This gear turns a robot about its vertical axis. It sits on a gearbox shaft and runs round a fixed external ring gear: module 4, 104 teeth, 20°, thinned by 0.1 mm. The centres are 242 mm apart, adjustable by 0.75 mm each way. The mesh needs 0.2 mm of backlash in all.

Measure down from the shaft's shoulder. The ring's teeth begin at 2 mm and run 50 mm down. The shaft's spline, ISO 14 8 × 32 × 36, ends at 23.5 mm. From below, a clamping piece bears on the gear's underside; its Ø32 pilot enters the bore by 4 mm and mustn't touch the shaft. A 5 mm coiled spring pin, pressed 7 mm into the underside at radius 22.5 mm, takes 670 N sideways from a spring.

Peak torque is 327 N m, in both directions. In an emergency stop the motor's brake can put about 500 N m on the gear. Greased, 300 a year.

The centre distance settles the teeth: 2 × 242/4 − 104 = 17, about the fewest that a 20° hob cuts without undercutting. The ring is already thinned by 0.1 mm, so I thin these teeth by the same amount.

The width follows from the clamp. Spline and pilot need 23.5 + 4 = 27.5 mm; 28 leaves 0.5 mm, so the screw pulls on the gear and not on the shaft's end. Of that, 26 mm meet the ring.

At peak the tooth force is 327/0.034 = 9.6 kN, and the root stress about 9,600/(26 × 4 × 0.30) = 310 MPa. In an emergency stop they reach 500/0.034 = 14.7 kN and about 470 MPa. That calls for 42CrMo4, which yields at 650 MPa or more in this size: turned from heat-treated bar, hobbed, broached and hardened. The 32 mm bore centres the gear, so it is ground after hardening.

The pin's hole is 9 mm deep, under a tooth and between two spline grooves. There it keeps 4 mm of metal towards the bore.

The model, in CadQuery:

```python
"""Waist pinion. z = 0 is its underside; its top, at z = 28, meets the shaft's shoulder."""

from math import acos, atan2, cos, degrees, hypot, pi, radians, sin, tan
import cadquery as cq

LEAD_IN = 0.5
WAIST_MODULE = 4
PINION_TEETH = 17
PINION_WIDTH = 28
WAIST_BACKLASH = 0.1
SPRING_R = 22.5
SPRING_PIN = (5, 12)
SPRING_PIN_SUNK = 7
SPLINES, SPLINE_ROOT, SPLINE_TIP, SPLINE_WIDTH = 8, 32, 36, 6  # ISO 14, 8 x 32 x 36


def polar(r, angle):
    return r * cos(radians(angle)), r * sin(radians(angle))


def involute(module, teeth, backlash, addendum):
    """A 20 degree spur gear's outline with a tooth on +X; its roots are rounded as a DIN 867 hob leaves them."""
    pitch, nose, pressure = module * teeth / 2, 0.3 * module, radians(20)
    base, tip, sunk = pitch * cos(pressure), pitch + addendum, 1.25 * module - nose
    land = (pi * module / 2 + backlash) / 2 - sunk * tan(pressure) - nose / cos(pressure)
    unrolled = lambda r: tan(acos(base / r)) - acos(base / r)
    root = []
    for a in map(radians, (90, 60, 40, 28, 22)):
        across, out = sunk / tan(a) + nose * cos(a), pitch - sunk - nose * sin(a)
        root.append((hypot(across, out), 180 / teeth - degrees(atan2(across, out) - (sunk / tan(a) - land) / pitch)))
    radii = [base + (tip - base) * t for t in (0.2, 0.4, 0.7, 1)]
    flank = root + [(r, degrees((pi * module / 2 - backlash) / (2 * pitch) + unrolled(pitch) - unrolled(r))) for r in radii]

    def point(r, angle):
        return cq.Vector(*polar(r, angle), 0)

    root_r, root_angle = root[0]
    tip_angle = flank[-1][1]
    tooth = [
        cq.Edge.makeSpline([point(r, -angle) for r, angle in flank]),
        cq.Edge.makeThreePointArc(point(tip, -tip_angle), point(tip, 0), point(tip, tip_angle)),
        cq.Edge.makeSpline([point(r, angle) for r, angle in flank]),
        cq.Edge.makeThreePointArc(
            point(root_r, root_angle), point(root_r, 180 / teeth), point(root_r, 360 / teeth - root_angle)
        ),
    ]
    turns = [cq.Location((0, 0, 0), (0, 0, 1), 360 * k / teeth) for k in range(teeth)]
    return cq.Wire.assembleEdges([edge.moved(turn) for turn in turns for edge in tooth])


SPRING_PIN_ANGLE = 360 / PINION_TEETH  # the pin lies under a tooth
PINION_PIN = polar(SPRING_R, SPRING_PIN_ANGLE)

blank = (
    cq.Workplane("XY")
    .circle(WAIST_MODULE * (PINION_TEETH + 2) / 2)
    .circle(SPLINE_ROOT / 2)
    .extrude(PINION_WIDTH)
    .faces(">Z")
    .edges(cq.selectors.RadiusNthSelector(0))
    .chamfer(LEAD_IN)
)

teeth = (
    cq.Workplane("XY")
    .add(involute(WAIST_MODULE, PINION_TEETH, WAIST_BACKLASH, WAIST_MODULE + 0.2))
    .toPending()
    .extrude(PINION_WIDTH)
)

# square cutters, each reaching from inside the bore to the spline's tip
splines = (
    cq.Workplane("XY")
    .polarArray((SPLINE_TIP - SPLINE_WIDTH) / 2, 0, 360, SPLINES)
    .rect(SPLINE_WIDTH, SPLINE_WIDTH)
    .extrude(PINION_WIDTH)
)

pinion = blank.intersect(teeth).cut(splines)

# the spring pin's seat, bored from the underside with a lead-in
result = (
    pinion.faces("<Z")
    .workplane(origin=(*PINION_PIN, 0))
    .cskHole(SPRING_PIN[0], SPRING_PIN[0] + 2 * LEAD_IN, 90, depth=SPRING_PIN_SUNK + 2)
)
```
